Half of a swivelling axle in a robot's rod joint: it holds one rod's eye and turns in a bushed boss. Distances run from the rod pin's centre along the axle.

- Rod eye: 14 mm radius, 12 mm wide over its bush flanges, swinging up to 47° either way. On the boss's side its neck is notched to 2 mm from the rod's centre line, as far as 27 mm from the pin, to pass the fork's web.
- Rod pin: 7.97 mm, pressed in, with 26 mm between head and circlip.
- Bush: 16 mm bore, from 19 to 31 mm. A 0.3 mm shim, 19 x 26, lies before it, its outer face at 18.7 mm.
- The axle's other half meets this one at 70 mm. It has a slot 9 mm wide and 4.5 mm deep, then a central 8.5 mm seat 9 mm deep. An M6 screw comes through it along the axis, and its tip reaches in to 64 mm.
- Load: 2.6 kN peak across the axle at the pin, reversing.
- 600 a year, dry running.

The load reverses at every pick, so fork and half-axle are one piece of heat-treated 42CrMo4 with no joint near the bend. The journal is ground to 15.97 mm for 0.03 mm of play. Its undercut, 20.3 mm from the pin, sees 2.6 × 20.3 = 53 N m, or 142 MPa on a solid 15.57 mm section before the notch counts.

The gap is 12.1 mm wide, which leaves 0.1 mm for the eye. Its floor lies 15 mm from the pin, 1 mm clear of the eye, with corners rounded to 2 mm. The ears make up the pin's 26 mm.

At the far end a tang 8.97 mm wide sets the two forks in phase. It is 4 mm long, so it never bottoms in the slot and the shoulders beside it butt instead. An 8.48 mm pilot beyond it, 7 mm long, centres the halves. The M6 thread runs 19 mm deep from the pilot's end, enough for the screw's 17 mm.

The part in CadQuery (millimetres):

```python
"""Tang fork."""

import math
import cadquery as cq

ROD_SPACING = 140
LEAD = 0.5  # lead-in chamfer of seats and spigots
FIT = 0.03  # play of the tang in its slot, taken off the tang
RUN = 0.03  # play of journals, ground to f7, in their lined bushes as pressed into H7 seats
SNUG = 0.02  # play of ground pilots in ground seats
PRESS = 0.02  # seats of dowels and pins are reamed this much under
CORE = {4: 3.3, 5: 4.2, 6: 5, 8: 6.8, 10: 8.5, 12: 10.2, 16: 14}
DRILL_POINT = 140
BOSS_L = 100
AXLE_BUSH = (16, 18, 12, 24)  # bore, outside, length, flange
EYE_BUSH = (8, 10, 5.5, 15)
BUSH_FLANGE_T = 1
SHIM_T = 0.3
SHIM_PLAY = 0.02
FORK_W, FORK_H, FORK_FLOOR, FORK_EDGE = 26, 22, -15, 0.8
FORK_BACK = BOSS_L / 2 + BUSH_FLANGE_T + SHIM_PLAY + SHIM_T - ROD_SPACING / 2
FORK_ROOT_R = 2  # in the corners of the gap
JOURNAL_D, JOURNAL_END, SHANK_D = AXLE_BUSH[0] - RUN, -33, 15.6
UNDERCUT_R, UNDERCUT_T = 1.6, 0.2  # at the journal's shoulder
AXLE_MID = -ROD_SPACING / 2
TANG_W = 9
TANG_L = 4
TANG_LEAD = 0.3
PILOT_D = 8.5
PILOT_L = 7
AXLE_TAP = 19
AXLE_DRILL = 23
EYE_T = 10
EYE_PLAY = 0.05
FORK_GAP = EYE_T + 2 * (BUSH_FLANGE_T + EYE_PLAY)
ROD_PIN_D = EYE_BUSH[0] - RUN


def revolved(*points):
    """A half section (radius, height), revolved about Z."""
    return cq.Workplane("XZ").polyline(points).close().revolve(360, (0, 0, 0), (0, 1, 0))


def point_of(d):
    return d / 2 / math.tan(math.radians(DRILL_POINT / 2))


def bore(d, depth, lead):
    """A hole from z = 0 downward, with a lead-in at either mouth."""
    r = d / 2
    return revolved((0, 0), (r + lead, 0), (r, -lead), (r, lead - depth), (r + lead, -depth), (0, -depth))


def tapped(d, depth, drilled):
    """A blind tapped hole from z = 0 downward, drilled deeper than its thread."""
    r, core = d / 2, CORE[d] / 2
    return revolved((0, 0), (r, 0), (r, -depth), (core, -depth), (core, -drilled), (0, -drilled - point_of(CORE[d])))


def fork_shank(*tip):
    """Undercut, journal and shank; tip: its points from the shank's end to the axis."""
    journal, shank = JOURNAL_D / 2, SHANK_D / 2
    centre = journal - UNDERCUT_T + UNDERCUT_R
    root = (journal, FORK_BACK - UNDERCUT_R - math.sqrt(UNDERCUT_R**2 - (centre - journal) ** 2))
    return (
        cq.Workplane("XY")
        .moveTo(centre, FORK_BACK)
        .threePointArc((journal - UNDERCUT_T, FORK_BACK - UNDERCUT_R), root)
        .polyline([(journal, JOURNAL_END), (shank, JOURNAL_END - 1), *tip, (0, FORK_BACK)], includeCurrent=True)
        .close()
        .revolve(360, (0, 0, 0), (0, 1, 0))
    )


def fork_blank(*tip):
    """What both forks of an axle share. The pin lies along x, the shank points to -y."""
    gap = (
        cq.Workplane("XY")
        .box(FORK_GAP, FORK_W + FORK_H, 2 * FORK_H, centered=(True, False, True))
        .edges("|Z and <Y")
        .fillet(FORK_ROOT_R)
        .translate((0, FORK_FLOOR, 0))
    )
    pin_bore = (
        bore(ROD_PIN_D - PRESS, FORK_W, LEAD)
        .rotate((0, 0, 0), (0, 1, 0), 90)
        .translate((FORK_W / 2, 0, 0))
    )
    return (
        cq.Workplane("YZ")
        .moveTo(FORK_BACK, -FORK_H / 2)
        .lineTo(0, -FORK_H / 2)
        .threePointArc((FORK_H / 2, 0), (0, FORK_H / 2))
        .lineTo(FORK_BACK, FORK_H / 2)
        .close()
        .extrude(FORK_W / 2, both=True)
        .faces("<X or >X")
        .edges()
        .chamfer(FORK_EDGE)
        .union(fork_shank(*tip))
        .cut(gap)
        .cut(pin_bore)
    )


TANG_END = AXLE_MID - TANG_L
PILOT_END = TANG_END - PILOT_L

shank, pilot = SHANK_D / 2, (PILOT_D - SNUG) / 2
blank = fork_blank(
    (shank, TANG_END + LEAD),
    (shank - LEAD, TANG_END),
    (pilot, TANG_END),
    (pilot, PILOT_END + TANG_LEAD),
    (pilot - TANG_LEAD, PILOT_END),
    (0, PILOT_END),
)
flat = (
    cq.Workplane("XY")
    .box(2 * SHANK_D, SHANK_D, SHANK_D, centered=(True, False, False))
    .translate((0, AXLE_MID - SHANK_D, (TANG_W - FIT) / 2))
)
thread = (
    tapped(6, AXLE_TAP, AXLE_DRILL)
    .rotate((0, 0, 0), (1, 0, 0), 90)
    .translate((0, PILOT_END, 0))
)

result = blank.cut(flat).cut(flat.mirror("XY")).cut(thread)
```
